An exoskeleton's elbow is pulled by two 2 mm UHMWPE braids, one each way, and this drum winds one in while it pays the other out. The pulley at the elbow carries the braid on a 72 mm circle, turns 110 degrees, and must turn three times slower than the drum. No swage holds this braid; it can end in a spliced eye of any size. The drum slides on a 10 mm gear shaft with a 3 mm key, 20 mm long and standing 1.2 mm out. Heights from the mounting plate: a bearing's inner ring, 14.7 mm across, is level with it, and the shaft's shoulder is at 22 mm. A wall stands 15 mm from the axis. The braid pulls up to 934 N. Two drums a year.

A ratio of three needs a 24 mm braid circle, so the drum is 22 mm across. It is turned from stainless 303, bore and drum in one chucking, and the keyway is broached. At peak the shaft gives 934 N x 12 mm = 11.2 N m, about 110 MPa on the key's side.

The drum is 17 mm long between 25 mm flanges, which clear the wall by 2.5 mm. The braids start at opposite ends and wind toward each other, so that one takes the room the other leaves.

For the eyes, a recess at each end holds a cleat, 6 x 2 mm. Even if no friction on the drum helped, 934 N would shear it at 84 MPa. A rounded ramp leads the braid from the cleat on to the drum. Both recesses lie opposite the keyway, because only 1.1 mm of wall is left under them.

A 12 mm collar faces the bearing with 0.4 mm of play, so it can touch only the inner ring and puts no thrust on the gear.

The part in CadQuery (millimetres):

```python
"""Elbow capstan. A drum for the braid, which no swage holds: at each end a cleat stands in a recess, and takes a spliced eye."""

from math import acos, cos, sin, tan
import cadquery as cq

LEAD_IN = 0.5
PARALLEL_KEY = {10: (3, 20, 1.8, 1.4), 14: (5, 16, 3, 2.3)}  # DIN 6885 A, by shaft: width, length, depth in the shaft and in the hub
BRAID = 2
CAPSTAN_D = 22
CAPSTAN_FLANGE = 25
CAPSTAN_DRUM = (2, 19)
CAPSTAN_H = 22
CAPSTAN_COLLAR = 12
NIPPLE_D = 4
NIPPLE_AT = (3, 18)
CLEAT_SIZE = (6, 2)
CLEAT_R = 9.6
CLEAT_CORE = 6.1
CLEAT_RAMP = 4
CAPSTAN_PLAY = 0.4  # to the bearing's inner ring, so that the drum puts no thrust on the gear
MOTOR_SHAFT = 10
WHEEL_GAP = 1
RUN_OUT = 20
SENSES = (1, -1)  # seen from +z, the lower braid winds anticlockwise from its eye, the upper one clockwise


def keyway(d, z, length):
    """For a parallel key, on the bore's +x side."""
    width, *_, depth = PARALLEL_KEY[d]
    return cq.Workplane("XY", origin=(0, 0, z)).rect(d / 2 + depth, width).extrude(length).translate(((d / 2 + depth) / 2, 0, 0))


def ramp(rim, floor, r):
    """A flat at floor that is rounded by r into a rim: its corners from outside in, as (radial, along the flat)."""
    angle = acos((floor - r) / (rim - r))
    corner = (rim - r) * sin(angle) + r * tan(angle / 2)
    return [(floor - RUN_OUT * sin(angle), corner + RUN_OUT * cos(angle)), (floor, corner)]


CAPSTAN = [(MOTOR_SHAFT, CAPSTAN_PLAY), (CAPSTAN_COLLAR, CAPSTAN_PLAY), (CAPSTAN_COLLAR, WHEEL_GAP), (CAPSTAN_FLANGE, WHEEL_GAP), (CAPSTAN_FLANGE, CAPSTAN_DRUM[0]),
           (CAPSTAN_D, CAPSTAN_DRUM[0]), (CAPSTAN_D, CAPSTAN_DRUM[1]), (CAPSTAN_FLANGE, CAPSTAN_DRUM[1]), (CAPSTAN_FLANGE, CAPSTAN_H), (MOTOR_SHAFT, CAPSTAN_H)]
CLEAT_RECESS = ramp(CAPSTAN_D / 2 + 0.1, CLEAT_CORE, CLEAT_RAMP)

capstan = (
    cq.Workplane("XZ")
    .polyline([(d / 2, z) for d, z in CAPSTAN])
    .close()
    .revolve(360, (0, 0), (0, 1))
    .edges(cq.selectors.RadiusNthSelector(0))
    .chamfer(0.3)
    .faces(">Z")
    .edges(cq.selectors.RadiusNthSelector(-1))
    .chamfer(LEAD_IN)
    .cut(keyway(MOTOR_SHAFT, 0, CAPSTAN_H))
)

side = [(CAPSTAN_FLANGE, CLEAT_RECESS[0][1]), *CLEAT_RECESS]
corners = [(-u, -t) for u, t in side] + [(-u, t) for u, t in side[::-1]]
for s, z in zip(SENSES, NIPPLE_AT):
    floor = cq.Workplane("XY", origin=(0, 0, z + s * BRAID / 2))
    depth = -s * 2 * NIPPLE_D
    recess = floor.polyline(corners).close().extrude(depth).edges("|Z").edges("<<X[1]").fillet(CLEAT_RAMP)
    cleat = floor.pushPoints([(-CLEAT_R, 0)]).slot2D(*CLEAT_SIZE, 90).extrude(depth)
    capstan = capstan.cut(recess.cut(cleat))

result = capstan
```
